Under each of a robot's two paddles hangs a carrier for a plastic lip, on which one side of a 10 kg carton stands. From a datum 44 mm behind the paddle's front edge and 48 mm below its top edge, forward and down, it fixes to the paddle's back with M5 screws at 27 forward, 35 and 53 mm down. The lip is 150 mm long and 14 mm high, centred 41 mm behind the datum and 151 mm down, with M4 threads at its centre and 60 mm to each side. The carton's 49 N acts 57 mm behind the datum, and up to 31 mm inward from the paddle's back, or up to 61 mm while the carton still rides up the lip's ramp. When the lip is driven under the carton, 40 N pushes it sideways, away from the box. A sensor on the paddle's back ends 20 mm down. Left and right hands are mirrored; 120 are needed a year.

The sideways push is the hard case, because it bends the hanging leg across its thickness. At the lower M5 hole that is 40 N × 98 mm = 3.9 N m. A leg 18 mm wide and 6 mm thick, less the hole, has 75 mm³, so the stress is 52 MPa. The lip's middle lies 68 mm behind the leg, so the push also twists the leg with 40 N × 68 mm = 2.7 N m, which adds 16 MPa of shear. Aluminium 6061-T6 bears that easily, where half the thickness would see four times as much.

The carton's weight bends the leg in its own plane with 49 N × 84 mm = 4.1 N m, only 13 MPa. It also acts up to 34 mm inward from the middle of the leg's thickness, and bends the leg that way with 49 N × 34 mm = 1.7 N m, or 22 MPa. That makes 35 MPa, still less than the push gives. While the lip is driven under, the carton rides on its ramp, up to 64 mm inward from the middle of the leg's thickness, and the 22 MPa become 42 MPa. Both loads at once then come to some 110 MPa, and the alloy yields at 240 MPa.

The piece is an L cut by laser from plate: the leg at the front, and a rail 20 mm high and 154 mm long that backs the whole lip. The leg begins 26 mm down and so clears the sensor by 6 mm. The inner corner has a 6 mm radius against cracking. All holes are plain, with no countersinks, so the same hook turned over fits the other hand.

The model, in CadQuery:

```python
"""Paddle hook."""

import cadquery as cq

CLEAR = {3: 3.4, 4: 4.5, 5: 5.5, 6: 6.6, 8: 9, 10: 11, 12: 13}
HOOK_T, HOOK_W, HOOK_FRONT, HOOK_BACK, HOOK_TOP, HOOK_DROP, HOOK_RAIL, HOOK_BOLT_Y = 6, 18, 36, -118, 26, 158, 20, (35, 53)
LIP_H = 14
LIP_SCREW_PITCH = 60

HOOK_BOLTS = [(HOOK_FRONT - HOOK_W / 2, y) for y in HOOK_BOLT_Y]
LIP_AT, LIP_SCREWS = ((HOOK_FRONT + HOOK_BACK) / 2, HOOK_DROP - LIP_H / 2), (-LIP_SCREW_PITCH, 0, LIP_SCREW_PITCH)


def hook_blank():
    """A leg that hangs from the paddle's front corner, and a rail along the carton's lower edge."""
    leg, rail = HOOK_FRONT - HOOK_W, HOOK_DROP - HOOK_RAIL
    points = [(HOOK_FRONT, HOOK_TOP), (HOOK_FRONT, HOOK_DROP), (HOOK_BACK, HOOK_DROP), (HOOK_BACK, rail), (leg, rail), (leg, HOOK_TOP)]
    return (
        cq.Workplane("XY")
        .polyline(points)
        .close()
        .extrude(HOOK_T)
        .edges("|Z exc (<X or >Y)")
        .fillet(6)
        .edges("|Z and (<X or >Y)")
        .fillet(2)
    )


result = (
    hook_blank()
    .faces(">Z")
    .workplane(origin=(0, 0, 0))
    .pushPoints(HOOK_BOLTS)
    .hole(CLEAR[5])
    .faces(">Z")
    .workplane(origin=(0, 0, 0))
    .pushPoints([(LIP_AT[0] + x, LIP_AT[1]) for x in LIP_SCREWS])
    .hole(CLEAR[4])
)
```
